This shaft joins a gearbox to a drive wheel on a robotic mower and carries the wheel's load.

Stations run outward from the inboard face of the inner bearing.

| Neighbour | Station, mm | Interface |
|---|---|---|
| Gearbox output | −47 to −9 | 22 bore, 6 mm keyway |
| Inner bearing | 0 to 15 | 25 bore |
| Loose spacer | 15 to 40 | 25.2 bore |
| Outer bearing | 40 to 55 | 25 bore |
| Loose collar | 55 to 58 | 25.2 bore |
| Wheel hub | 58 to 97 | 25 bore, 8 mm keyway |
| Dust cap, inside | 127 | closed end |

- Torque: 170 N m peak, both ways.
- Wheel load: 2,200 N upward at station 89.5 on a bump, with 700 N sideways at the ground, 165 mm below.
- The hub must be held on endways and come off for service.
- Wet grass outside, grease inside. 600 a year.

Bending, torque and a keyway meet at the inner end of the hub's key, so I size the shaft there. The bump gives 2,200 × 29.5 = 65 N m and the side force 700 × 165 = 115 N m. On a 25 mm section less its keyway that is about 145 MPa, with 60 MPa of shear from the torque. The keyway's corners can double this, which rules out plain structural steel. 42CrMo4 carries it within the given bores.

The shaft is turned from bar, 171 mm long. Its inner end is 22 mm for the gearbox. A 31 mm collar just inboard of the inner bearing locates the shaft, and the journals are turned to 25.01 mm for a light press. Under the hub the shaft drops to 24.96 mm, so the hub slides on.

It ends in an M16 thread. The shoulder stops 2 mm short of the hub's face, so washer and nut clamp the hub, collar and bearing rings together. Both keyways are milled from the same side, in one clamping. Blackening leaves the fits unchanged.

The model, in build123d:

```python
"""Axle. z runs outward along its axis; the inboard face of the inner bearing, station 0, is at z = 257."""

from build123d import *

K5 = 0.005
INNER_BEARING_AT = 257
HUB_AT = 312
RIM_AT = 350
AXLE_AT = 212
DRIVE_KEY_AT, HUB_KEY_AT, KEY_L = 231, 333, 32


def outline(points, plane=Plane.XY):
    """A face from corners (u, v) or (u, v, radius)."""
    face = Face(Wire.make_polygon([p[:2] for p in points]))
    for p in points:
        if len(p) > 2:
            face = face.fillet_2d(p[2], [face.vertices().sort_by_distance((*p[:2], 0))[0]])
    return plane * (face if face.normal_at().Z > 0 else -face)


def section(points):
    """A half section (radius, z) to revolve about Z."""
    return outline(points, Plane.XZ)


AXLE_SHOULDER = RIM_AT + 2
AXLE_END = RIM_AT + 33
AXLE_PROFILE = [(0, AXLE_AT), (10, AXLE_AT), (10.98, AXLE_AT + 1), (10.98, INNER_BEARING_AT - 6), (15.5, INNER_BEARING_AT - 6), (15.5, INNER_BEARING_AT), (12.5 + K5, INNER_BEARING_AT),
                (12.5 + K5, HUB_AT), (12.48, HUB_AT + 1), (12.48, AXLE_SHOULDER - 1), (11.5, AXLE_SHOULDER), (8, AXLE_SHOULDER), (8, AXLE_END - 1.5), (6.5, AXLE_END), (0, AXLE_END)]
AXLE_KEYS = ((6, 6, 11, 3.5, DRIVE_KEY_AT), (8, 7, 12.5, 4, HUB_KEY_AT))  # DIN 6885: width, height, shaft radius, depth in the shaft, z of its middle


def key(width, height):
    """A parallel key that lies along z on the plane x = 0."""
    with BuildPart() as bar:
        with BuildSketch(Plane.YZ):
            SlotOverall(KEY_L, width, rotation=90)
        extrude(amount=height)
    return bar.part


with BuildPart() as axle:
    revolve(section(AXLE_PROFILE), Axis.Z)
    for width, height, r, depth, z in AXLE_KEYS:
        add(Pos(r - depth, 0, z) * key(width, height), mode=Mode.SUBTRACT)

result = axle.part
```
